This part carries the drum counter of a pipette, which is assembled on the bench and then slid into the handle from above. Heights are in mm from the bulkhead on which it stands.

- The handle's bore is 20.05 mm at 0 and widens by 0.02 mm per mm. A channel at the back, 13.2 mm wide at 14 to 16, can stop rotation. A spring in it lies 11.8 mm from the axis.
- A screw head, 10 mm across, rises to 14.1 in the middle.
- Three drums, 14.8 mm across, stack from 16 up. A wheel's stem, 6.4 mm across, turns in the part below them.
- Two pinions, 6 mm across, run on a pin of 1.5 x 20 mm, 8.4 mm behind the axis, between 19 and 28.5.
- The drums are read from the front. A window's two legs stand at 16, from 7.75 mm in front of the axis, and hold the part down.
- A sliding lock ring, 16.2 to 19 mm across, must stop at 31.3 under a finger's push of about 6 N.
- Steamed at 121 °C. 5,000 a year.

The frame is a tube with a floor across it. The lower 14.5 mm is a skirt that lifts the floor 0.4 mm clear of the rising screw head; the drums turn on top. One PP moulding does this, and PP bears the steam.

The foot fits the bore with 0.08 mm all round, which centres the drums. A key 12.9 mm wide in the rear channel sets the angle, so that the pinions stay at the back. The wheel's stem turns in a 6.6 mm hole in the 1.5 mm floor.

Gear mesh depends on the pin, so the floor has a boss for it, 4 mm across, at 8.4 mm from the axis. The hole is 1.48 mm and 5 mm deep, a light press. The other 15 mm of the pin stands up past both pinions.

Above the floor only the two sides of the tube remain. The back is open by 10.4 mm for the pinions, and the front for reading and for the window's legs. The two sides end at 31.3 mm, where the lock ring lands on them.

The model, in FreeCAD:

```python
"""Counter frame."""

from math import radians, tan

import FreeCAD as App
import Part
from FreeCAD import Vector

DRAFT = 0.6
SLOPE = tan(radians(DRAFT))
LOCK_TRAVEL = 3
TOP = 108
BORE_D = 21.6
NUT_TOP = 34
MODULE = 0.6
RING_TEETH = 20
PINION_TEETH = 8
COUNTER = 50
PLATE = 1.5
PINION_X = -MODULE * (RING_TEETH + PINION_TEETH) / 2
PIN_D = 1.5
PIN_SEAT = 5
LENS_FOOT = 7.6
LOCK_END = 68.3


def turned(*points):
    """A body of revolution about z from (radius, height) corners."""
    corners = [Vector(x, 0, z) for x, z in points]
    profile = Part.Face(Part.makePolygon(corners + corners[:1]))
    return profile.revolve(Vector(0, 0, 0), Vector(0, 0, 1), 360)


def peg(d, z0, z1):
    """A drafted round, d across at z0 and narrowing toward z1."""
    height = abs(z1 - z0)
    return Part.makeCone(d / 2, d / 2 - SLOPE * height, height, Vector(0, 0, z0), Vector(0, 0, z1 - z0))


def bore_r(z):
    return BORE_D / 2 - SLOPE * (TOP - z)


def opening(z, grow):
    """The outline of the frame's opening at height z, grown outward all round."""
    half = [
        (-14 - grow, -5.2 - grow),
        (grow, -5.2 - grow),
        (grow, -3.9 - grow),
        (LENS_FOOT - grow, -3.9 - grow),
        (LENS_FOOT - grow, -9 - grow),
        (14 + grow, -9 - grow),
    ]
    corners = [Vector(x, y, z) for x, y in half] + [Vector(x, -y, z) for x, y in reversed(half)]
    return Part.makePolygon(corners + corners[:1])


def make_counter_frame():
    plate, floor, top = COUNTER - PLATE - NUT_TOP, COUNTER - NUT_TOP, LOCK_END - LOCK_TRAVEL - NUT_TOP
    r = bore_r(NUT_TOP) - 0.08
    frame = turned((8.2, 0), (r, 0), (r + SLOPE * floor, floor), (r - 0.05, top), (8.1, top), (7.9, floor), (3.3, floor), (3.3, plate), (8, plate))
    frame = frame.cut(Part.makeLoft([opening(floor, 0), opening(floor + top, SLOPE * top)], True, True))

    key = Part.makeBox(4.4, 12.9, 2, Vector(-8.9 - 4.4 / 2, -12.9 / 2, floor - 2))  # keys it in the handle's rear channel
    boss = peg(4, floor, floor - PIN_SEAT - 1.5).translated(Vector(PINION_X, 0, 0))
    frame = frame.fuse(key).removeSplitter()
    frame = frame.fuse(boss).removeSplitter()

    pin_hole = Part.makeCylinder(PIN_D / 2 - 0.01, PIN_SEAT, Vector(PINION_X, 0, floor - PIN_SEAT))
    return frame.cut(pin_hole).removeSplitter()


result = make_counter_frame()
Part.show(result)
```
